Three hobby servos move a classroom robot's arms and head, and each needs the same mount on a 2 mm perforated plate. That makes 6,000 a year.

Datum: the servo's output axis and the underside of its ears. The case is 28 × 12 mm, with its middle 5 mm from the axis toward the plate, and hangs 19.5 mm below the ears. The ears have two screw holes 35 mm apart, centred on the case, and are 2 mm thick. The lead leaves the case's end on the plate's side.

The plate lies parallel to the axis, 33 mm away. It has an 8 mm hole 12 mm below the ears, and 3.7 mm holes 8 mm above and below that. One M3 screw, worked from behind the plate, must hold the mount and stands out 8 mm in front.

The servo twists with up to 0.25 N m about its axis when it stalls. Pupils rebuild the robot often.

The servo drops through a window in a shelf, and a foot at right angles meets the plate. At 6,000 a year the mount is moulded in ABS, with a slide for the foot's back.

The window is 28.5 × 12.5 mm, with a notch for the lead. The ears rest on the shelf, and their 2.2 mm thread-forming screws enter two 5 mm bosses, 4.6 mm deep. The rest of the shelf is cored to about 2 mm.

One screw can't stop the mount from turning on the plate. A 7.7 mm spigot therefore centres it in the large hole, and two 3.4 mm pegs in the small holes set its angle. The spigot holds an M3 brass insert for frequent use.

The foot is 16 mm wide, so 0.25 N m adds about 250/8 = 31 N to the screw. Two side gussets join shelf and foot; draft thins them from 1.7 mm at the shelf to 1.4 mm at their lowest point. The foot is 3 mm thick, and the screw's end stays 6 mm from the servo.

The model, in CadQuery:

```python
"""Servo mount."""

import math

import cadquery as cq

GRID = 8
PILOT_D = 7.7  # spigots that sit in a large hole
PILOT_H = 1.7
SERVO_Y = -33
SERVO_L = 28
SERVO_W = 12
SERVO_MID = 5  # middle of the case from the output
SERVO_HOLES = 35
MOUNT_W, MOUNT_FRONT, MOUNT_SHELF_T = 16, -16.5, 4
MOUNT_FOOT_T, MOUNT_FOOT_L = 3, 23
MOUNT_SCREW_Z = -12
MOUNT_GUSSET = (-10, -17)  # where it leaves the shelf, and where it meets the foot
MOUNT_PLAY, MOUNT_WALL, MOUNT_BOSS_L = 0.5, 1.8, 4.6
PEG_D = 3.4
LEAD_NOTCH = (5, 1.1)
INSERT_D = 4
SMALL_PILOT = 1.75
POST_D = 5
DRAFT = 0.6
SIDES = (1, -1)
EAR_SCREWS = [(0, SERVO_MID + s * SERVO_HOLES / 2) for s in SIDES]
MOUNT_BACK = -SERVO_Y


def drafted_pocket(width, length, depth, y, z=0):
    """A rectangular cutter that widens downwards, with sharp corners."""
    grow = 2 * depth * math.tan(math.radians(DRAFT))
    return (
        cq.Workplane("XY", origin=(0, y, z))
        .rect(width, length)
        .workplane(offset=-depth)
        .rect(width + grow, length + grow)
        .loft(ruled=True)
    )


foot, window_front = MOUNT_BACK - MOUNT_FOOT_T, SERVO_MID - (SERVO_L + MOUNT_PLAY) / 2
back = cq.Plane(origin=(0, MOUNT_BACK, MOUNT_SCREW_Z), xDir=(1, 0, 0), normal=(0, 1, 0))

outline_l = MOUNT_BACK - MOUNT_FRONT + 3
outline = cq.Sketch().rect(MOUNT_W, outline_l).vertices().fillet(1.5)
mount = (
    cq.Workplane("XY", origin=(0, MOUNT_FRONT + outline_l / 2, 0))
    .placeSketch(outline)
    .extrude(-MOUNT_FOOT_L, taper=DRAFT)
)

# shelf, gusset and foot
side = (
    cq.Workplane("YZ")
    .polyline([
        (MOUNT_FRONT - 1, 0),
        (MOUNT_FRONT - 1, -MOUNT_SHELF_T),
        (MOUNT_GUSSET[0], -MOUNT_SHELF_T),
        (foot - 1, MOUNT_GUSSET[1]),
        (foot + 0.3, -MOUNT_FOOT_L),
        (MOUNT_BACK, -MOUNT_FOOT_L),
        (MOUNT_BACK, 0),
    ])
    .close()
    .extrude(MOUNT_W, both=True)
)
# the foot's round end
round_end = (
    cq.Workplane("XZ")
    .slot2D(2 * MOUNT_FOOT_L, MOUNT_W + 0.2, 90)
    .extrude(MOUNT_BACK + 1, both=True)
)
mount = mount.intersect(side).intersect(round_end)

mount = mount.cut(
    drafted_pocket(SERVO_W + MOUNT_PLAY, SERVO_L + MOUNT_PLAY, MOUNT_SHELF_T, SERVO_MID)
)
mount = mount.cut(
    drafted_pocket(
        SERVO_W + MOUNT_PLAY + 0.1,
        foot - window_front + 3,
        MOUNT_FOOT_L,
        (foot + window_front - 3) / 2,
        -MOUNT_SHELF_T,
    )
)

# the shelf is cored round the screws' bosses
core = cq.Workplane("XY", origin=(0, MOUNT_FRONT + MOUNT_WALL, -MOUNT_SHELF_T)).box(
    SERVO_W + MOUNT_PLAY + 0.1,
    foot - MOUNT_FRONT - MOUNT_WALL,
    MOUNT_SHELF_T - MOUNT_WALL - 0.2,
    centered=(True, False, False),
)
boss = cq.Solid.makeCone(
    POST_D / 2, POST_D / 2 + 0.1, MOUNT_BOSS_L, pnt=cq.Vector(0, 0, -MOUNT_BOSS_L)
)
bosses = cq.Workplane("XY").pushPoints(EAR_SCREWS).eachpoint(lambda loc: boss.moved(loc))
mount = mount.cut(core).union(bosses)

mount = mount.cut(
    drafted_pocket(
        LEAD_NOTCH[0], 2 * LEAD_NOTCH[1], MOUNT_BOSS_L, window_front + SERVO_L + MOUNT_PLAY
    )
)

# spigot and pegs for the grid
spigot = cq.Workplane(back).circle(PILOT_D / 2).extrude(PILOT_H)
pegs = cq.Workplane(back).pushPoints([(0, GRID), (0, -GRID)]).circle(PEG_D / 2).extrude(PILOT_H)
mount = mount.union(spigot).union(pegs).faces(">Y").edges().chamfer(0.3)

# for an insert
mount = mount.cut(
    cq.Workplane(back).circle(INSERT_D / 2).extrude(MOUNT_FOOT_T + 0.5, both=True)
)
mount = mount.cut(
    cq.Workplane("XY").pushPoints(EAR_SCREWS).circle(SMALL_PILOT / 2).extrude(-MOUNT_BOSS_L)
)

result = mount
```
